A palm-sized aircraft needs a propeller that lifts while turning anticlockwise, seen from above. The datum is the hub's underside on the rotor axis.

- It sits on a boss 3.1 mm across. A 0.98 mm steel shaft with a 0.1 mm chamfer rises 4.0 mm into it.
- It is pushed on and pulled off by hand, without tools or fasteners.
- Neighbouring rotor axes are 63.6 mm apart, and all carry discs of the same size.
- Nothing may hang below the hub's underside, as electronics lie just beneath it.
- It gives about 0.33 N at 29,000 rpm from 1.9 mN·m. Proof load is 0.55 N upward, and torque peaks at 3.2 mN·m.
- It strikes walls and floors often.
- 6,000 are wanted yearly.

Frequent strikes call for a blade that bends before it breaks, so I mould it in PA6. The two blades do not overlap in plan, and two mould halves can form them without slides.

The diameter is 56 mm, which leaves 7.6 mm between discs. A larger disc needs less power for the same thrust. In plan the blade is widest, 8.4 mm, at 16 mm radius. The blade angle falls from about 23° at 6 mm radius to 9° near the tip, because the outer blade moves faster. Square to its faces, the section thins outward from about 0.95 mm at the hub to 0.7 mm. If the blades met the hub in a sharp corner, strikes would start a crack in the nylon there, so a radius of 0.3 mm runs all round each blade's root.

The hub is 3.7 mm across. Its side is straight from 0.8 to 4.9 mm above the datum, which leaves the radius room above and below the blades. Its bore is 1.0 mm for the first 2.5 mm, so the shaft enters freely and straight. It then narrows to 0.92 mm and grips the last 1.2 mm. A full-length grip would be too stiff for fingers. At ±0.03 mm the fit is 0.03 to 0.09 mm tight. Creep in the nylon will ease it, so the first shots need a torque test. The wider length of the bore has only 0.02 mm of play, and at 0.03 mm under size it would grip too, so it must be held to 1.00 to 1.06 mm. The model still has it at 1.0 mm, the bottom of that range.

The part in build123d (millimetres):

```python
"""Propeller CCW."""

import math
from build123d import *

SHAFT_D = 1
PROP_D = 56
HUB_D, HUB_FOOT_D, HUB_H, HUB_STEP = 3.7, 3.1, 5.1, 0.8
HUB_EDGE = 0.2
ROOT_R = 0.3  # all round each blade where it meets the hub, against cracks; it ends on the hub's straight side
BORE_DEPTH, BORE_LEAD = 4.2, 0.2  # the wide length slides on the 0.98 mm shaft, the narrow end grips it
GRIP_D = 0.92
GRIP_FROM = 2.7
BLADE_LAND, BLADE_CAMBER = 0.4, 0.04
TIP_RAKE, TIP_NOSE_CUT, TIP_HEEL_R, TIP_HEEL_AT = 8, 1.5, 4, 1
BLADE_ROWS = [  # radius; leading edge y, z; trailing edge y, z; thickness, measured along z
    (1, 1.3, 4.2, -1.2, 1.7, 1.2),
    (3.5, 2.3, 4.3, -2.4, 1.6, 1.1),
    (6, 2.95, 4.25, -3.3, 1.65, 1),
    (8.5, 3.35, 4.15, -3.95, 1.75, 0.95),
    (11, 3.6, 4.05, -4.3, 1.85, 0.9),
    (13.5, 3.8, 3.95, -4.5, 1.95, 0.85),
    (16, 3.85, 3.8, -4.55, 2.05, 0.8),
    (18.5, 3.8, 3.7, -4.5, 2.15, 0.8),
    (21, 3.65, 3.6, -4.3, 2.25, 0.75),
    (23.5, 3.4, 3.55, -4, 2.35, 0.75),
    (26, 3.05, 3.5, -3.6, 2.45, 0.7),
    (28.5, 2.6, 3.45, -3.1, 2.55, 0.7),
]
AEROFOIL = [(0, 0), (0.12, 0.7), (0.3, 1), (0.55, 0.95), (0.8, 0.65), (1, 0)]  # share of the chord, share of the thickness over the land


def camber_line(row):
    """Points (y, z, half thickness) of a blade's section, from the leading to the trailing edge."""
    _, nose_y, nose_z, tail_y, tail_z, thick = row
    rise = 4 * BLADE_CAMBER * (nose_y - tail_y)
    return [(nose_y + (tail_y - nose_y) * u, nose_z + (tail_z - nose_z) * u + rise * u * (1 - u), (BLADE_LAND + (thick - BLADE_LAND) * share) / 2) for u, share in AEROFOIL]


with BuildPart(mode=Mode.PRIVATE) as blade:
    for row in BLADE_ROWS:
        with BuildSketch(Plane.YZ.offset(row[0])):
            with BuildLine():
                back = Spline([(y, z + half) for y, z, half in camber_line(row)])
                face = Spline([(y, z - half) for y, z, half in camber_line(row)])
                Line(back @ 0, face @ 0)
                Line(back @ 1, face @ 1)
            make_face()
    loft()
    _, nose, _, tail, _, _ = BLADE_ROWS[-1]
    tip, heel = math.sqrt((PROP_D / 2) ** 2 - nose**2), PROP_D / 2 - (nose - tail) * math.tan(math.radians(TIP_RAKE))
    with BuildSketch():  # raked tip, round at its trailing corner
        with BuildLine():
            raked = Line((tip, nose), (heel, tail + TIP_HEEL_AT))
            corner = JernArc(raked @ 1, raked % 1, TIP_HEEL_R, -60)
            Polyline(corner @ 1, (PROP_D, (corner @ 1).Y), (PROP_D, 2 * nose), (tip - TIP_NOSE_CUT, 2 * nose), raked @ 0)
        make_face()
    extrude(amount=HUB_H, mode=Mode.SUBTRACT)
with BuildPart() as propeller:
    with BuildSketch(Plane.YZ) as hub:  # so the seam of the hub's side lies clear of the blades
        Polygon((0, BORE_DEPTH), (GRIP_D / 2, BORE_DEPTH), (GRIP_D / 2, GRIP_FROM), (SHAFT_D / 2, GRIP_FROM - BORE_LEAD), (SHAFT_D / 2, BORE_LEAD), (SHAFT_D / 2 + BORE_LEAD, 0),
                (HUB_FOOT_D / 2, 0), (HUB_D / 2, HUB_STEP), (HUB_D / 2, HUB_H), (0, HUB_H), align=None)
        fillet(hub.vertices().group_by(Axis.Y)[-1].sort_by(Axis.X)[-1], HUB_EDGE)
    revolve(axis=Axis.Z)
    with PolarLocations(0, 2):
        add(blade.part)
    roots = [e for e in propeller.edges() if all(abs(math.hypot(p.X, p.Y) - HUB_D / 2) < 0.01 and abs(p.X) > HUB_D / 4 for p in (e @ 0, e @ 1))]
    fillet(roots, ROOT_R)

result = propeller.part
```
